This link joins a robot's roll joint to its wrist. x runs along the roll axis from the rear joint face; y is left, z up.

Rear: a 157 mm steel flange with a 119.88 mm spigot, 6.8 mm long, and ten M6 threads at radius 71, at ±13, 40, 74, 135 and 165° from +y. A 7 mm thick, 120 mm collar is pressed in ahead of the spigot.

Front, x = 359: a plate with M6 clearance holes at y = −90 and −48, z = ±69.5, and 5 mm dowels at y = −69, z = ±69.5. Two 60 mm square motors, centred at (−77, 31) and (−70, −31), reach back 146 and 181 mm, the second behind a 35 mm thick gear block that extends to y = −114; their rear plugs need hand access.

A 60 mm pipe on the axis ends at x = 301, where a bush sits in it with a 62 mm collar, 13 mm long, in front. Beyond x = 309, keep y > −30 clear.

Loads: 560 N m bending at the root, 180 N m torsion. Customers want two M6 points on the right flank. 300 yearly.

The link must be light, hollow and closed round two motors and a pipe. That suits an A356 sand casting with one core; at 300 a year a die would not pay.

Just ahead of the root the section is about 189 by 158 mm with walls of about 8 mm. Its section modulus is near 175,000 mm³, so 560 N m gives only about 3 MPa. The wall is thus set by what a sand mould fills soundly.

Near x = 301 the body steps back. Only the motors' side runs on to the wrist, and the step's wall, 17 mm thick and recessed to 14 mm round the pipe, carries the pipe's end. A window of 78 by 127 mm is milled in the front face for the gear block and the motors. A 148 by 44 mm hatch in the underside, from x = 117 to 265, gives access to the lower motor's plugs. That motor leaves only 61 by 44 mm of the hatch free: enough for fingers at its own plugs, about 43 mm inside, but too little for a hand to reach those of the upper motor, about 105 mm inside. These have a second hatch of the same size in the top, from x = 100 to 248. It leaves 113 by 44 mm free behind the upper motor, whose plugs lie about 43 mm under it. It sits 17 mm further back than the lower one, so that its screws miss the customers' threads. It takes the same cover, 180 by 68 by 2 mm; the cover's designer is asked for a second one, with six more M4 screws.

Over the 131 mm where the two openings face each other, the flanks carry the torsion: 180 N m over about 170 mm is about 1,060 N on each, which stresses a flank of 140 by 8 mm to only about 3 MPa in bending.

The root is bored 120 mm for spigot and collar together. Six bolt heads lie in niches outside and four in a widened room inside. Two bosses on the flank have the customers' threads.

The part in CadQuery (millimetres):

```python
"""Forearm. The rear joint face lies at x = 321 here, so x is 321 more than in the brief; y and z are the same."""

import math
import cadquery as cq

LEAD_IN = 0.5
STOCK = 3  # on machined faces of castings
DRAFT = 1.5
DRILL_POINT = 140
PITCH = {3: 0.5, 4: 0.7, 5: 0.8, 6: 1, 8: 1.25, 10: 1.5, 12: 1.75}
TAP_DRILL = {3: 2.5, 4: 3.3, 5: 4.2, 6: 5, 8: 6.8, 10: 8.5, 12: 10.2}
CLEARANCE = {3: 3.4, 4: 4.5, 5: 5.5, 6: 6.6, 8: 9, 10: 11, 12: 13.5, 16: 18}
COUNTERBORE = {3: 6.5, 4: 8, 5: 9.5, 6: 11, 8: 14.5, 10: 17.5, 12: 20}


def spot(way, level, u=0, v=0):
    return {"X": (level, u, v), "Y": (u, level, v), "Z": (u, v, level)}[way[-1]]


def across(way, level):
    return cq.Workplane({"X": "YZ", "Y": "XZ", "Z": "XY"}[way], origin=spot(way, level))


def sense(way):
    return 1 if way[0] == "+" else -1


def place(way, level, u=0, v=0):
    """Where a piece stands whose own z points that way."""
    return cq.Location(cq.Plane(spot(way, level, u, v), xDir=spot(way, 0, 1), normal=spot(way, sense(way))))


def polar(radius, angle, centre=(0, 0)):
    return centre[0] + radius * math.cos(math.radians(angle)), centre[1] + radius * math.sin(math.radians(angle))


def bearing_to(a, b):
    return math.degrees(math.atan2(b[1] - a[1], b[0] - a[0]))


def grid_of(width, height, centre=(0, 0)):
    return [(centre[0] + i * width / 2, centre[1] + j * height / 2) for i, j in ((1, -1), (1, 1), (-1, 1), (-1, -1))]


def disc(diameter, centre=(0, 0)):
    return [(*centre, diameter / 2)]


def oblong(u0, u1, v0, v1, radius):
    return [(u1 - radius, v0 + radius, radius), (u1 - radius, v1 - radius, radius), (u0 + radius, v1 - radius, radius), (u0 + radius, v0 + radius, radius)]


def centred(width, height, radius, centre=(0, 0)):
    return [(*p, radius) for p in grid_of(width - 2 * radius, height - 2 * radius, centre)]


def grown(outline, by):
    return [(u, v, r + by) for u, v, r in outline]


def mirrored(half):
    """An outline that is symmetric about v = 0, from its upper half."""
    return half + [(u, -v, r) for u, v, r in half[::-1] if v]


def corners(outline):
    """For each circle: where the outline meets it, the middle of its arc, and where it leaves."""
    normals = [bearing_to(a, b) - math.degrees(math.acos((a[2] - b[2]) / math.dist(a[:2], b[:2]))) for a, b in zip(outline, outline[1:] + outline[:1])]
    out = []
    for (u, v, r), first, last in zip(outline, normals[-1:] + normals, normals):
        sweep = (last - first) % 360
        out.append([polar(r, first + sweep * f, (u, v)) for f in (0, 0.5, 1)])
    return out


def sketch(outline, way, level):
    plane = across(way, level)
    if len(outline) == 1:
        u, v, r = outline[0]
        return plane.moveTo(u, v).circle(r)
    (start, middle, end), *others = corners(outline)
    path = plane.moveTo(*start).threePointArc(middle, end)
    for start, middle, end in others:
        path = path.lineTo(*start).threePointArc(middle, end)
    return path.close()


def prism(outline, way, start, end):
    # the normal of XZ is -Y
    return sketch(outline, way, start).extrude(start - end if way == "Y" else end - start)


def lofted(sections, way):
    """A body through (level, outline) sections."""
    return cq.Workplane(obj=cq.Solid.makeLoft([sketch(outline, way, level).val() for level, outline in sections], True))


def spun(section, way, level, points=((0, 0),)):
    """Round pieces from a section of (radius, z), one at each point."""
    piece = cq.Workplane("XZ").polyline(section).close().revolve(360, (0, 0, 0), (0, 1, 0)).val()
    return cq.Workplane("XY").newObject([piece.moved(place(way, level, *p)) for p in points])


def seat(way, level, diameter, depth):
    """A round pocket that fits, with a lead-in."""
    r = diameter / 2
    return spun([(0, 0), (0, -depth), (r, -depth), (r, -LEAD_IN), (r + LEAD_IN, 0)], way, level)


def holes(way, level, points, diameter, depth, thread=0, thread_depth=0):
    """Like holes, drilled or reamed; tapped if they have a thread."""
    r = diameter / 2
    point = r / math.tan(math.radians(DRILL_POINT / 2))
    mouth = [(r, 0)]
    if thread:
        mouth = [(r, -thread_depth), (thread / 2, -thread_depth), (thread / 2, 0)]
    return spun([(0, 0), (0, -depth - point), (r, -depth), *mouth], way, level, points)


def tapped(way, level, points, size, engaged):
    thread_depth = math.ceil(engaged + 2 * PITCH[size])
    return holes(way, level, points, TAP_DRILL[size], thread_depth + math.ceil(3.2 * PITCH[size]) / 2, size, thread_depth)


FOREARM_ROOT, FOREARM_FLANGE, FOREARM_STEP, FOREARM_END = 321, 16, 622, 680
STEP_SIDE, STEP_CORNER = -32, 2
WRIST_JOINT = mirrored([(STEP_SIDE - 20, 0, 20), (-44, 67, 10), (-95, 46, 30), (-65, 0, 61)])
FOREARM_SECTIONS = [
    (FOREARM_ROOT - STOCK, mirrored([(6, 0, 73), (1, 7, 72), (-5, 5, 72), (-7, 0, 72)])),
    (FOREARM_ROOT + FOREARM_FLANGE + 1, mirrored([(6, 0, 73), (1, 7, 72), (-40, 20, 57), (-31, 0, 67)])),
    (368, mirrored([(0, 0, 64), (-32, 34, 45), (-87, 41, 36), (-64, 0, 61)])),
    (FOREARM_END + STOCK, mirrored([(0, 0, 42), (-46, 47, 30), (-95, 46, 30), (-65, 0, 61)])),
]


def forearm_step(end_wall=0, side_wall=0):
    """What the step takes from the forearm, with draft to both sides of the parting."""
    plan = oblong(FOREARM_STEP + STOCK - end_wall, FOREARM_END + 40, STEP_SIDE - side_wall, 80, STEP_CORNER + side_wall)
    leaning = grown(plan, 90 * math.tan(math.radians(DRAFT)))
    return lofted([(-90, leaning), (0, plan), (90, leaning)], "Z")


def tie_bridge(x, y, foot, top):
    """A cast bridge along x, for a cable tie."""
    return prism(oblong(x - 15, x + 15, foot, top, 5), "Y", y - 3.5, y + 3.5).cut(prism(oblong(x - 7, x + 7, top - 16, top - 6, 3), "Y", y - 4, y + 4))


FOREARM_PILOT = 120
FOREARM_BOLTS = [polar(71, side * a) for a in (13, 40, 74, 135, 165) for side in (-1, 1)]
WRIST_BOLTS = [(y, side * z) for y, z in ((-90, 69.5), (-48, 69.5)) for side in (-1, 1)]
WRIST_DOWELS = [(-69, 69.5), (-69, -69.5)]
HATCH_AT, HATCH_LENGTH, HATCH_WIDTH, HATCH_FACE = (512, -66), 180, 68, -74  # in the underside, for the lower motor's plugs
HATCH_HOLES = [(x, y) for x in (-80, 0, 80) for y in (-28, 28)]
HATCH_SCREWS = [(HATCH_AT[0] + x, HATCH_AT[1] + y) for x, y in HATCH_HOLES]
HATCH_OPENING, HATCH_RIM = centred(148, 44, 12, HATCH_AT), 8
TOP_HATCH_AT, TOP_HATCH_FACE = (495, -66), -HATCH_FACE  # for the upper motor's plugs; it takes the same cover, and its screws miss the users' threads
TOP_HATCH_SCREWS = [(TOP_HATCH_AT[0] + x, TOP_HATCH_AT[1] + y) for x, y in HATCH_HOLES]
TOP_HATCH_OPENING = centred(148, 44, 12, TOP_HATCH_AT)
FLANK_SLOT, FLANK_SLOT_FLOOR = [(490, -38, 6.5), (630, -44, 6.5)], -119  # along the lower edge
FOREARM_WALL, PIPE = 7, 60
SCALLOPS, SCALLOP_FLOOR, SCALLOP_BOSS = [(430, 62), (530, 62)], -107, 16  # tapped seats for a user's equipment
FOREARM_BRIDGE = (402, -12, -75, -43)
COLLAR_FRONT = FOREARM_ROOT + 14
MOTOR_WINDOW, MOTOR_WINDOW_DEPTH = oblong(-116.5, -38.5, -63.5, 63.5, 12), 37  # milled with the dowels' holes, for the gear block and the upper motor
STEP_WALL = 14  # carries the front end of the guide pipe
ROOT_ROOM = disc(124, (-26, 0))  # holds the heads of the four inner bolts; the six others lie in niches outside


def bolt_niche(y, z):
    way, out, side = ("+Y", y, z) if y > abs(z) else ("+Z" if z > 0 else "-Z", z, y)
    top = out + sense(way) * 17
    outline = oblong(FOREARM_ROOT + FOREARM_FLANGE, FOREARM_ROOT + 52, side - 9.2, side + 9.2, 4.2)
    return prism(outline, way[-1], top, top - sense(way) * 22.5)


def forearm_room():
    *_, shoulder, end = (grown(outline, -FOREARM_WALL - 1) for _, outline in FOREARM_SECTIONS)
    return (
        lofted([(352, grown(FOREARM_SECTIONS[0][1], -28)), (380, shoulder), (FOREARM_END - 22, end)], "X")
        .union(prism(disc(108), "X", FOREARM_ROOT - STOCK, 354))
        .union(prism(ROOT_ROOM, "X", FOREARM_ROOT + FOREARM_FLANGE + STOCK, 382))
        .cut(forearm_step(STEP_WALL + STOCK, 5))
        .cut(prism(centred(HATCH_LENGTH + 8, HATCH_WIDTH + 8, 14, HATCH_AT), "Z", HATCH_FACE - 6, HATCH_FACE + HATCH_RIM))
        .cut(prism(centred(HATCH_LENGTH + 8, HATCH_WIDTH + 8, 14, TOP_HATCH_AT), "Z", TOP_HATCH_FACE - HATCH_RIM, TOP_HATCH_FACE + 6))
        .cut(prism(grown(FLANK_SLOT, 6), "Y", -128, FLANK_SLOT_FLOOR + 4))
        .union(prism(grown(MOTOR_WINDOW, -STOCK), "X", FOREARM_END - 30, FOREARM_END + STOCK))
        .union(prism(disc(PIPE - 2 * STOCK), "X", FOREARM_STEP - 30, FOREARM_STEP + 2 * STOCK))
        .union(prism(HATCH_OPENING, "Z", HATCH_FACE - 10, HATCH_FACE + 14))
        .union(prism(TOP_HATCH_OPENING, "Z", TOP_HATCH_FACE - 14, TOP_HATCH_FACE + 10))
        .cut(tie_bridge(*FOREARM_BRIDGE))
        .cut(across("Y", -128).pushPoints(SCALLOPS).circle(12).extrude(-128 - (SCALLOP_FLOOR + SCALLOP_BOSS)))
    )


# The casting
forearm = lofted(FOREARM_SECTIONS, "X").cut(forearm_step()).cut(forearm_room())

# The rear joint
forearm = (
    forearm
    .cut(prism(disc(180), "X", FOREARM_ROOT, FOREARM_ROOT - STOCK - 1))
    .cut(seat("-X", FOREARM_ROOT, FOREARM_PILOT, COLLAR_FRONT - FOREARM_ROOT))
    .cut(holes("-X", FOREARM_ROOT, FOREARM_BOLTS, CLEARANCE[6], FOREARM_FLANGE + 0.5))
    .cut(prism(grown(ROOT_ROOM, 0.5), "X", FOREARM_ROOT + FOREARM_FLANGE, FOREARM_ROOT + FOREARM_FLANGE + 6))
)

# The wrist joint and the guide pipe's seat
forearm = (
    forearm
    .cut(prism(grown(WRIST_JOINT, 5), "X", FOREARM_END, FOREARM_END + STOCK + 1))
    .cut(prism(disc(63), "X", FOREARM_STEP + 2 * STOCK, FOREARM_STEP))
    .cut(prism(disc(PIPE + 0.2), "X", FOREARM_STEP, FOREARM_STEP - STEP_WALL - 1))
    .cut(prism(MOTOR_WINDOW, "X", FOREARM_END, FOREARM_END - MOTOR_WINDOW_DEPTH))
    .cut(tapped("+X", FOREARM_END, WRIST_BOLTS, 6, 12))
    .cut(holes("+X", FOREARM_END, WRIST_DOWELS, 5.02, 10))
)

# The hatches
forearm = (
    forearm
    .cut(prism(centred(HATCH_LENGTH + 2, HATCH_WIDTH + 2, 11, HATCH_AT), "Z", HATCH_FACE, HATCH_FACE - 7))
    .cut(tapped("-Z", HATCH_FACE, HATCH_SCREWS, 4, HATCH_RIM + 1))
    .cut(prism(centred(HATCH_LENGTH + 2, HATCH_WIDTH + 2, 11, TOP_HATCH_AT), "Z", TOP_HATCH_FACE, TOP_HATCH_FACE + 7))
    .cut(tapped("+Z", TOP_HATCH_FACE, TOP_HATCH_SCREWS, 4, HATCH_RIM + 1))
)

# The flank
forearm = (
    forearm
    .cut(prism(FLANK_SLOT, "Y", FLANK_SLOT_FLOOR - 8, FLANK_SLOT_FLOOR))
    .cut(across("Y", SCALLOP_FLOOR).pushPoints(SCALLOPS).circle(COUNTERBORE[8] / 2).extrude(17))
    .cut(tapped("-Y", SCALLOP_FLOOR, SCALLOPS, 6, 8))
    .cut(tapped("-Y", -126, [(FOREARM_END - 14, 0)], 4, 4))
)

for y, z in FOREARM_BOLTS:
    if y > 0:
        forearm = forearm.cut(bolt_niche(y, z))

result = forearm
```
